A robot's tilting wrist housing is driven from one side only. This part carries the torque from the tilt reducer's output to the housing; the two faces lie in one plane. Measure from the reducer's axis, in that plane.

- Reducer output: 190 mm across, with a 130 mm recess 6 deep, twelve M12 threads on a 160 mm circle, and an O-ring of 136 mm bore in its face.
- Housing, forward of the axis: six M16 threads at 156 (18 either side), 164 (72 either side) and 128 mm (68 either side). Two 12 mm locating pins at 165 mm, 45 either side.
- Peak torque 3,900 N m, reversing.
- The reducer is greased through this part, by an M10 nipple on the axis.
- Coolant, dust and knocks outside.
- 400 needed a year.

Torque has to cross from a ring of screws to a group beside it, so a flat, stiff plate does the job. It is ductile iron, sand cast flat, then faced and drilled on the mill.

The outline is a 102 mm radius round the axis, which covers the reducer's output, running out to two rounded corners past the M16 screws. The plate is 21 mm thick. The M12 heads sink 11 mm, with 10 mm of iron under them.

The M16 screws hold by friction. With about 129 kN each, a friction of 0.14 and a mean 54.6 mm from the group's centre, they hold 6 x 129 x 0.14 x 0.0546 = 5.9 kN m against 3.9. The pins only locate.

A 5 mm spigot centres the plate in the recess, and the flat round it closes the O-ring. The spigot is hollowed, and an 8 mm way leads grease in from the nipple.

The model, in CadQuery:

```python
"""Side plate."""

from math import acos, atan2, cos, hypot, pi, radians, sin, tan
import cadquery as cq

STOCK = 4
DRAFT = 1.5
LEAD_IN = 0.8
CLEARANCE = {4: 4.5, 5: 5.5, 6: 6.6, 8: 9, 10: 11, 12: 13.5, 16: 17.5, 20: 22}
COUNTERBORE = {6: 11, 8: 15, 10: 18, 12: 20, 16: 26}
RECESS = 6


def sliding(d):
    """A pilot that slides into a milled bore of that size (e8)."""
    return round(d - 0.07 - d / 2500, 2)


SIDE_PLATE = 21
SIDE_SCREWS, SIDE_DOWELS = [(x, s * z) for x, z in ((-156, 18), (-164, 72), (-128, 68)) for s in (-1, 1)], [(-165, -45), (-165, 45)]
SIDE_PLATE_SUNK = 1.5

# the outline at the joint face, where the draft has already taken its share of the stock
drawn_in = STOCK * tan(radians(DRAFT))
R, r = 102 - drawn_in, 19 - drawn_in
x, y = -163, 71
a = atan2(y, x) - acos((R - r) / hypot(x, y))
m = (a + pi) / 2

# a drafted cast pad standing on z = 0, its top edge rounded
plate = (
    cq.Workplane("XY")
    .moveTo(R * cos(a), R * sin(a))
    .lineTo(x + r * cos(a), y + r * sin(a))
    .threePointArc((x + r * cos(m), y + r * sin(m)), (x - r, y))
    .lineTo(x - r, -y)
    .threePointArc((x + r * cos(m), -y - r * sin(m)), (x + r * cos(a), -y - r * sin(a)))
    .lineTo(R * cos(a), -R * sin(a))
    .threePointArc((R, 0), (R * cos(a), R * sin(a)))
    .close()
    .extrude(SIDE_PLATE, taper=DRAFT)
    .faces(">Z")
    .edges()
    .fillet(6)
)

spigot = cq.Workplane("XY").circle(sliding(130) / 2).extrude(1 - RECESS).faces("<Z").edges().chamfer(LEAD_IN)
grease_room = cq.Workplane("XY", origin=(0, 0, 1 - RECESS)).circle(114 / 2).extrude(RECESS - 2)

result = (
    plate.union(spigot)
    .cut(grease_room)
    .copyWorkplane(cq.Workplane("XY", origin=(0, 0, SIDE_PLATE)))
    # dowels
    .pushPoints(SIDE_DOWELS)
    .hole(12)
    # screw holes
    .polarArray(160 / 2, 15, 360, 12)
    .cboreHole(CLEARANCE[12], COUNTERBORE[12], 11)
    # housing screws
    .pushPoints(SIDE_SCREWS)
    .cboreHole(CLEARANCE[16], COUNTERBORE[16], SIDE_PLATE_SUNK)
    # grease way
    .pushPoints([(0, 0)])
    .hole(8)
    # grease port, M10 x 1.5
    .pushPoints([(0, 0)])
    .hole(10 - 1.5, 10 + 2 * 1.5)
    .pushPoints([(0, 0)])
    .hole(10, 10)
)
```
